Two ball bearings, 25 x 47 x 12 mm, carry a turntable's spindle, and this part keeps their inner rings apart. The spindle's journal is 25.01 mm in diameter and 48 mm long from its shoulder. After the second bearing it must still hold a 4 mm ring and a 7 mm lock nut, which squeezes the whole stack. The inner rings are 32 mm across at their faces. An off-centre load tips the spindle with 15.7 N m, and neither bearing should see more than 0.7 kN from it. The ring between the outer races will be cut to the length chosen here. 20 a year.

The further apart the bearings, the less the tipping load on them, but the journal is short. Bearings, ring and nut take 24 + 4 + 7 = 35 mm of its 48 mm. A 12 mm spacer brings the stack to 47 mm and puts the bearing centres 24 mm apart. The load is then 15.7 / 0.024 = 650 N each.

The outside is 30 mm, so the spacer presses only on the 32 mm inner rings and stays clear of the seals. The 25.2 mm bore slides over the journal without locating on it.

Its end faces must be parallel, or the nut would bend the spindle. So it is turned, bored and faced at one end in one chucking, then seated on that face in soft jaws while the other end is faced to length. C45 steel takes the nut's squeeze without creeping, and the outer edges have 0.5 mm chamfers.

CAD program (build123d, mm):

```python
"""Inner spacer."""

from collections import namedtuple
from build123d import *

PITCH = {3: 0.5, 4: 0.7, 5: 0.8, 6: 1, 8: 1.25, 12: 1.5, 20: 1.5}
TAP_DRILL = {3: 2.5, 4: 3.3, 5: 4.2, 6: 5, 8: 6.8, 12: 10.5, 20: 18.5}
LEAD_IN = 0.5
SPACER_L = 12
INNER_SPACER = (30, 25.2)
Holes = namedtuple("Holes", "plane points d depth tap sink bore ream", defaults=(False, 0, None, False))
DOWN = (0, 0, -1)
EAST = (1, 0, 0)
NORTH = (0, 1, 0)


def facing(normal, x=0, y=0, z=0):
    """The face through (x, y, z) that looks along normal; its own x is the piece's x, or y on a face across x."""
    return Plane((x, y, z), x_dir=NORTH if normal[0] else EAST, z_dir=normal)


def tap_drill_depth(size, depth):
    return depth + 3 * PITCH[size]


CENTRE = [(0, 0)]


def cut_holes(*patterns):
    """Drills, taps, countersinks and counterbores the part that is being built."""
    for h in patterns:
        steps = [(h.d, h.depth)] + [h.bore] * bool(h.bore)
        if h.tap == "blind":
            steps.append((TAP_DRILL[h.d], tap_drill_depth(h.d, h.depth)))
        with Locations(*[h.plane.location * Pos(x, y) for x, y in h.points]):
            for d, depth in steps:
                Cylinder(d / 2, depth, align=HANGING, mode=Mode.SUBTRACT)
            if h.sink:
                Cone(h.d / 2, h.sink / 2, (h.sink - h.d) / 2, align=HANGING, mode=Mode.SUBTRACT)


STANDING = (Align.CENTER, Align.CENTER, Align.MIN)
HANGING = (Align.CENTER, Align.CENTER, Align.MAX)


def round_bar(d, length, *holes):
    with BuildPart() as part:
        Cylinder(d / 2, length, align=STANDING)
        chamfer(part.edges().filter_by(GeomType.CIRCLE), LEAD_IN)
        cut_holes(*holes)
    return part.part


result = round_bar(INNER_SPACER[0], SPACER_L, Holes(facing(DOWN), CENTRE, INNER_SPACER[1], SPACER_L))
```
